The hollow shaft of a cleanroom robot is 25 mm thick, but its top 27 mm is a 22 mm journal on which the greased ball tracks run out. This part, one of 400 a year, shuts those tracks inside the bellows and gives a 25 x 37 x 7 bearing its seat, so that the bellows' end ring stands still while the shaft turns. Down from the shaft's top, two flats 0.5 deep lie at 5 mm, 120° apart, the end ring starts at 11 with a 37 bore, its circlip leaves 28.2 free from 14.1 to 15.6, and the bearing (inner ring 27.8 across) fills 15.6 to 22.6 and is kept on by a DIN 471 clip for 25 mm; hoses use the shaft's 18 mm bore, and the load is only the bellows' pull.

The cap is a sleeve that builds the journal up to bearing size again. It is turned from C45, with bore, bearing seat and clip groove in one chucking so that they run true, and then chrome plated.

- The 22 mm bore goes right through, so the shaft's own bore stays open. At 27 mm long the sleeve covers the whole journal and closes the track ends at its shoulder.
- The seat is 25 mm, which leaves a 1.5 mm wall, or 0.95 under the 23.9 mm clip groove. That thin wall is why it is steel.
- Above the seat, a 27.2 mm shoulder bears on the inner ring alone and passes the end ring's circlip.
- The top 10 mm is a 38 mm flange. It covers the end ring's mouth with a 1 mm gap.
- Two M4 set screws, 120° apart, press on the journal's flats. A slit clamp would hold too, but would open a way out for the grease.

The part in FreeCAD (millimetres):

```python
"""Quill cap. It closes the ends of the ball tracks, and carries the upper bellows' bearing.

It is drawn upside down: z runs down from the shaft's top.
"""

import math

import FreeCAD as App
import Part
from FreeCAD import Vector

LEAD_IN = 0.5
SLIP = 0.02  # half of it is taken off the bearing seat's diameter, so that the bearing slides on


def polar(r, angle, z=0):
    return Vector(r * math.cos(math.radians(angle)), r * math.sin(math.radians(angle)), z)


BEARING_6805 = (25, 37, 7)
QUILL_D = 25
JOURNAL_D = 22
JOURNAL_L = 27
END_COLLAR_D, END_COLLAR_H, END_NOSE_D, END_NOSE = 38, 10, 27.2, 5.6
END_COLLAR_L = END_COLLAR_H + END_NOSE
END_COLLAR_RIM = [(END_COLLAR_D / 2, 0, LEAD_IN), (END_COLLAR_D / 2, END_COLLAR_H, LEAD_IN), (END_NOSE_D / 2, END_COLLAR_H), (END_NOSE_D / 2, END_COLLAR_L)]
QUILL_CAP_SECTION = [(JOURNAL_D / 2, 0, LEAD_IN), *END_COLLAR_RIM, ((QUILL_D - SLIP / 2) / 2, END_COLLAR_L), ((QUILL_D - SLIP / 2) / 2, JOURNAL_L, LEAD_IN), (JOURNAL_D / 2, JOURNAL_L, 0.3)]
QUILL_CAP_ANGLES = (60, 180)
QUILL_CAP_TAPS = [Part.makeCylinder(4 / 2, (END_COLLAR_D - JOURNAL_D) / 2 + 0.5, polar(END_COLLAR_D / 2, a, END_COLLAR_H / 2), polar(-1, a)) for a in QUILL_CAP_ANGLES]
CUFF_D = 48
CLIP_GROOVE = (39, 1.6)
SHAFT_GROOVE = (23.9, 1.3)
BEARING_IN = 3 + CLIP_GROOVE[1]
BEARING_TO = BEARING_IN + BEARING_6805[2]
RING_FROM_COLLAR = END_COLLAR_L - BEARING_IN
CAP_GROOVE_Z = RING_FROM_COLLAR + BEARING_TO


def chamfered(section):
    """A half section (r, z, chamfer) as its plain corners."""
    corners = []
    for before, (r, z, *edge), after in zip([section[-1], *section], section, [*section[1:], section[0]]):
        for a, b, *_ in (before, after) if edge else ():
            part = edge[0] / math.hypot(a - r, b - z)
            corners.append((r + (a - r) * part, z + (b - z) * part))
        if not edge:
            corners.append((r, z))
    return corners


def upright(section):
    points = [Vector(r, 0, z) for r, z in chamfered(section)]
    return Part.Face(Part.makePolygon([*points, points[0]]))


def make_tube(bore, outside, length):
    return Part.makeCylinder(outside / 2, length).cut(Part.makeCylinder(bore / 2, length))


def shaft_groove(z):
    return make_tube(SHAFT_GROOVE[0], CUFF_D, SHAFT_GROOVE[1]).translated(Vector(0, 0, z))


cap = upright(QUILL_CAP_SECTION).revolve(Vector(0, 0, 0), Vector(0, 0, 1), 360)
for tool in [shaft_groove(CAP_GROOVE_Z), *QUILL_CAP_TAPS]:
    cap = cap.cut(tool)

result = cap
Part.show(result)
```
